We need a spacer that passes knee torque from a knee housing to the flat upright of a thigh brace, across a bar that slides between them.

Origin on the knee axis, y up the thigh, x fore and aft. The housing's face and the upright's face are parallel, 10 mm apart. Four M4 screws run from the upright into the housing at x = ±17, y = 54 and 76. The bar slides along y in a 25 mm wide channel in the housing, and stands 0.2 mm out of it; it must stay free.

In the same 10 mm layer the shank's bar sweeps a radius of 36 round the knee axis, and fixed stops reach up to y = 38.5. The cuff begins at y = 85. The upright is 48 wide here, the housing wider.

Load: 50 N m about the knee axis, both at rest and in walking. Two per unit, so 100 a year.

Between the stops at 38.5 and the cuff at 85 there is room for a block 36 mm high, from y = 47 to 83. At 44 mm wide it stays within the upright, and it fills the 10 mm gap.

A groove 26 wide runs through it for the bar, with 0.5 mm to spare on each side of the channel. The bar needs little depth; I cut 6 mm because that also removes about a third of the weight. A 4 mm floor ties the two feet together against the upright.

The screws lie 20 mm from the middle of their pattern, so 50 N m puts 50 / (4 × 0.02) = 0.62 kN on each. That is only about 70 MPa of shear in an M4, but the screws cross 10 mm in loose holes: without friction each bends with 0.62 kN × 5 mm = 3.1 N m, which is about 850 MPa, and an 8.8 screw yields at 640. Friction has no reserve either: an M4 of that class clamps with about 4 kN, and at a coefficient of 0.15 that holds 0.6 kN. So the screws alone do not carry the knee's torque safely, and two hardened 4 × 20 pins take it, at x = ±17, y = 65. They are pressed into holes reamed to 3.99 mm in the block, which keeps them from creeping out toward the leg and from bending over the whole 10 mm as the screws would. They stand out 5.5 mm toward the housing and 4.5 mm toward the upright, so that their ends stay below its far face. I ask the designers of upright and housing for holes reamed to 4.03 mm at the same places, through the 5 mm upright and 6 mm deep in the housing. Each pin takes at most 50 / (2 × 0.017) = 1.5 kN, about 120 MPa of shear. The load on the block itself is low, so plain 6061-T6 bar will do, milled and tumbled. The screw holes are 4.5, for clearance.

CAD program (CadQuery, mm):

```python
"""Bar bridge. Spans the thigh bar, between knee housing and brace."""

import cadquery as cq

CLEARANCE = {2: 2.4, 3: 3.4, 4: 4.5, 5: 5.5, 6: 6.6}
BAR_W = 25
STEM_W = 44
BRIDGE_T, BRIDGE_Y, BRIDGE_SCREWS = 10, (47, 83), [(x, y) for x in (-17, 17) for y in (54, 76)]
BRIDGE_PINS, PIN_HOLE = [(-17, 65), (17, 65)], 3.99  # hardened 4 x 20 dowels, pressed in; they carry the knee's torque

length = BRIDGE_Y[1] - BRIDGE_Y[0]

channel = (
    cq.Workplane("XY", origin=(0, BRIDGE_Y[0], 4))
    .box(BAR_W + 1, length, BRIDGE_T - 4, centered=(True, False, False))
)

result = (
    cq.Workplane("XY", origin=(0, BRIDGE_Y[0], 0))
    .box(STEM_W, length, BRIDGE_T, centered=(True, False, False))
    .edges("|Z")
    .fillet(4)
    .cut(channel)
    .copyWorkplane(cq.Workplane("XY", origin=(0, 0, BRIDGE_T)))
    .pushPoints(BRIDGE_SCREWS)
    .hole(CLEARANCE[4])
    .pushPoints(BRIDGE_PINS)
    .hole(PIN_HOLE)
)
```
